Spring that keeps a latch lever standing open while the user unhooks the latch.

- It sits on the lever's 3 mm pivot pin, between two ears 15.6 mm apart.
- The lever turns 85 degrees from shut to open.
- Shut, the lever's inner face lies 8.5 mm from the pin's axis on the outer side. The fixed base lies 5.7 mm from it on the other side. The spring pushes these two apart.
- Torque: at least 12 N mm with the lever open, so that wind and handling do not close it. At most 60 N mm shut, because the latch holds itself shut with about 180 N mm and must not spring up.
- Outdoors, with no paint or grease to rely on.
- 3,000 a year.

A torsion spring on the pivot pin needs no other fixing. It is coiled from 0.8 mm stainless spring wire, because it stands in the weather bare.

The mean coil diameter is 4.4 mm with the lever shut. Closing winds the coil tighter, so this is its smallest state, and 3.6 mm inside still clears the 3 mm pin. Twelve and a third turns at a pitch of 1 mm make it 13.1 mm long, inside the 15.6 mm gap.

Many turns keep the spring soft. The rate is E d⁴ / (64 D n) = 193,000 × 0.41 / (64 × 4.4 × 12.3) = 23 N mm per radian. The legs are set to be wound by 40 degrees with the lever open and by 125 degrees shut. That gives about 16 and 50 N mm, inside both limits.

The legs are 12.5 and 6.9 mm long: the longer reaches the lever's face and the shorter the base.

The model, in CadQuery:

```python
"""Lever spring, drawn wound as with the lever shut, its legs 60 degrees apart.

Free, as it is coiled, the legs stand 125 degrees wider, at 185 degrees.
Z is the pin's axis. Turned 30 degrees about +Z, the model has +X pointing
out from the base to the lever.
"""

import math

import cadquery as cq

SPRING_WIRE = 0.8
SPRING_R = 2.2
SPRING_PITCH = 1
SPRING_SWEEP = 12 * 360 + 120
SPRING_LEGS = (12.5, 6.9)


def spring_path():
    height = SPRING_PITCH * SPRING_SWEEP / 360
    helix = cq.Wire.makeHelix(SPRING_PITCH, height, SPRING_R, center=cq.Vector(0, 0, -height / 2))
    coil = helix.Edges()[0]
    start, end = coil.startPoint(), coil.endPoint()
    angle = math.radians(SPRING_SWEEP)
    direction = cq.Vector(-math.sin(angle), math.cos(angle), 0)
    first = cq.Edge.makeLine(start - cq.Vector(0, SPRING_LEGS[0], 0), start)
    last = cq.Edge.makeLine(end, end + direction * SPRING_LEGS[1])
    return first, coil, last


first, coil, last = spring_path()
path = cq.Wire.assembleEdges([first, coil, last])
spring = (
    cq.Workplane(cq.Plane(origin=first.startPoint(), xDir=(1, 0, 0), normal=(0, 1, 0)))
    .circle(SPRING_WIRE / 2)
    .sweep(path, transition="transformed")
)

result = spring
```
